- Gives a screw something solid to pull on in a rigid foam float, without crushing the foam.
- Deck floats: 8.5 mm hole through 14 mm of foam, then a well at least 15 mm across and open above. The float lies on a 3 mm plate with a 4.5 mm hole; an M4 screw enters from the plate side with 9 mm left to engage.
- Camera-bay float: blind hole 8.5 mm across and 15 mm deep. Here the screw enters from the mouth, through a 3 mm plate that stands 2 mm off the foam.
- Must stay in the float while its screw is out; each takes under 10 N of lift.
- Immersed in fresh and salt water.
- Twelve a vehicle, 480 a year.

Foam creeps under a tight screw, so the clamp force has to run through metal. The body is 14 mm long, equal to the foam under its head: its end meets the plate just as the head touches the foam. The 14 mm head spreads the float's lift over about 97 mm², so 10 N makes only 0.1 MPa.

The M4 thread runs right through, because the screw comes from the plain end in one place and from the head in the other. An 8 mm body leaves a 2 mm wall round the thread and 0.25 mm a side for the glue that keeps it in the float. The head is 2 mm thick, which fills the gap to the plate at the camera bay.

It is turned, tapped and parted from 6061 bar, tumbled and anodised.

The part in build123d (millimetres):

```python
"""Float bobbin. Sleeve nut, bonded into a float, which holds it without crushing it."""

from build123d import *

BOBBIN_D, BOBBIN_L, BOBBIN_HEAD_D, BOBBIN_HEAD_T = 8, 14, 14, 2


def round_corners(sketch, inside=0, outside=0):
    """Rounds the sharp corners of the sketch in hand: the hollow ones, then the others."""
    for radius, hollow in ((inside, True), (outside, False)):
        corners = []
        for face in sketch.sketch_local.faces() if radius else []:
            for vertex in face.vertices():
                p = Vector(vertex)
                ways = [e % 0 if (e @ 0 - p).length < 1e-4 else -(e % 1) for e in face.edges() if min((e @ 0 - p).length, (e @ 1 - p).length) < 1e-4]
                if len(ways) == 2 and sum(ways, Vector()).length > 0.1 and face.is_inside(p + sum(ways, Vector()).normalized() * 0.05) != hollow:
                    corners.append(vertex)
        if corners:
            fillet(corners, radius)


def outline(points):
    """A closed figure of straight lines."""
    Polygon(*(points if sum(a[0] * b[1] - a[1] * b[0] for a, b in zip(points, points[1:] + points[:1])) > 0 else points[::-1]), align=None)


BOBBIN = [(2, 0), (BOBBIN_D / 2 - 0.4, 0), (BOBBIN_D / 2, 0.4), (BOBBIN_D / 2, BOBBIN_L), (BOBBIN_HEAD_D / 2, BOBBIN_L),
          (BOBBIN_HEAD_D / 2, BOBBIN_L + BOBBIN_HEAD_T), (2, BOBBIN_L + BOBBIN_HEAD_T)]
profile = BOBBIN
root = 0

with BuildPart() as part:
    with BuildSketch(Plane.XZ) as section:
        outline(profile)
        round_corners(section, inside=root)
    revolve(axis=Axis.Z)

result = part.part
```
